This panel closes a drone's fuselage from below against rain and grit. It carries only itself and two light aerials. 40 a year.

From the fuselage's centre, in mm:
- Shell lip above: 704 x 638, corner radius 41. M3 screws at x = ±348.6 with y = 0, ±235, and at y = ±315.6 with x = 0, ±235.
- Leg sockets, 27.4 across, pass through at (±303, ±270). Their 34 mm flanges support it.
- M5 posts at (±134.4, ±119.8).
- Aerials on M6 studs at (300, 70) and (-60, 285).
- A fitter must reach M5 screws, heads up to 9.5 across, with the panel on. They lie along eight lines at 22.5 + 45k degrees: at 125 and 240 out and 25 to either side, and at 125 on the line.
- A key must also reach screws at (±16, 0). They are the battery's plus and minus, bare and at 44.4 V while the packs are plugged in.
- A warm circuit board, 140 wide, above the centre needs air.

Nothing here carries load, so a flat 1.5 mm ABS sheet is enough, held at its rim, four flanges and four posts. A CNC router with a 3 mm cutter makes the outline and more than seventy openings in one set-up, with no die to pay for at 40 a year. A laser would melt the edges of ABS and give off poisonous fumes. Paint protects it outdoors.

The socket holes are 29.5 mm, 1.05 mm clear all round, so the panel drops over four sockets at once and has room to grow. Outdoors a gap of 0.25 mm would be too small: ABS grows about 0.07 mm per metre and degree more than the aluminium frame, so at a socket, 406 mm from the centre, 9 degrees would use it up, and 30 degrees shift the hole by 0.85 mm. The 34 mm flanges still cover the holes. At the posts, 180 mm from the centre, 30 degrees make 0.38 mm, so the holes for their M5 screws are 6.5 mm, 0.75 mm clear all round. Each hidden screw has an 11 mm hole, which passes a 9.5 mm head as well as its key, so clamps can be serviced without taking the belly off. All battery packs must be unplugged before a key goes in: the two screws at the centre are live, and steel that bridges them shorts the battery. Left open, the 40 holes under the clamps would let in the grit that this panel should keep out: each has a snap-in plastic plug for an 11 mm hole, pulled out for the key.

Nine slots, 70 x 6 mm at 16 mm pitch, let air through under the circuit board, about 3,700 mm² in all. They face down, away from falling rain. Two of them coincide with the key holes at the centre. Grit that the rotors throw up would pass these slots too, so a plastic fly mesh, 180 x 116 mm and about two thirds open, covers them from below; 20 mm hook-and-loop tape holds it all round its edge, so that it comes off for a key. It leaves about 2,500 mm² for air. It stops grit over about 1.2 mm; finer sand and dust still pass with the air. Plugs and mesh are fitted after painting, and the program below makes the panel alone.

The part in build123d (millimetres):

```python
"""Belly."""

import math
from build123d import *

ARMS = 8
FIRST_ARM = 22.5
ARM_ANGLES = [FIRST_ARM + k * 360 / ARMS for k in range(ARMS)]
CORNERS = [(1, 1), (-1, 1), (-1, -1), (1, -1)]
CLEAR = {3: 3.4, 4: 4.5, 5: 5.5, 6: 6.6}  # ISO 273 medium
POST_X, POST_Y = 303, 270
BELLY_T = 1.5
BODY_X = 343
BODY_Y = 310
BODY_R = 32
LIP = 9
LIP_SCREW_AT, LIP_SCREW_OUT = 235, 5.6  # along each wall, and out from it
AERIALS = [(300, 70), (-60, 285)]
CLAMP_S = (125, 240)
CLAMP_BOLT_Y = 25
KEY_HOLE = 11
ROOT_PIN_Y = 16
SPAR_BOLTS = (180, 250)
SPAR_ANGLES = [math.degrees(math.atan2(y * POST_Y, x * POST_X)) for x, y in CORNERS]
SOCKET_HOLE, POST_HOLE = 29.5, 6.5  # for 27.4 mm sockets and M5 screws: ABS grows more than the frame
BUS_X = 16
CUT = Mode.SUBTRACT


def polar(radius, angle):
    return radius * math.cos(math.radians(angle)), radius * math.sin(math.radians(angle))


LIP_SIZE = (2 * (BODY_X + LIP), 2 * (BODY_Y + LIP), BODY_R + LIP)
POSTS = [(x * POST_X, y * POST_Y) for x, y in CORNERS]
LIP_SCREWS = [place for side in (1, -1) for k in (-1, 0, 1) for place in ((side * (BODY_X + LIP_SCREW_OUT), k * LIP_SCREW_AT), (k * LIP_SCREW_AT, side * (BODY_Y + LIP_SCREW_OUT)))]
TIE_SCREWS, PINCH_BOLTS, ROOT_PINS = ([tuple((Rot(0, 0, a) * Pos(s, y)).position)[:2] for a in ARM_ANGLES for s in CLAMP_S] for y in (CLAMP_BOLT_Y, -CLAMP_BOLT_Y, ROOT_PIN_Y))
STUB_SCREWS = [polar(CLAMP_S[0], a) for a in ARM_ANGLES]  # the hidden screws on the eight lines
PILLARS = [(-BUS_X, 0), (BUS_X, 0)]

with BuildPart() as belly:
    with BuildSketch():
        RectangleRounded(*LIP_SIZE)
        with Locations(POSTS):
            Circle(SOCKET_HOLE / 2, mode=CUT)
        with Locations([polar(SPAR_BOLTS[0], a) for a in SPAR_ANGLES]):
            Circle(POST_HOLE / 2, mode=CUT)
        with Locations(LIP_SCREWS):
            Circle(CLEAR[3] / 2, mode=CUT)
        with Locations(AERIALS):
            Circle(CLEAR[6] / 2, mode=CUT)
        with Locations(PINCH_BOLTS + STUB_SCREWS + TIE_SCREWS + PILLARS):
            Circle(KEY_HOLE / 2, mode=CUT)  # a key reaches the hidden screws; plugs close all but the two at the centre
        with GridLocations(BUS_X, 0, 9, 1):
            SlotOverall(70, 6, rotation=90, mode=CUT)  # air for the power board, through a mesh that also covers the two key holes here
    extrude(amount=BELLY_T)

result = belly.part
```
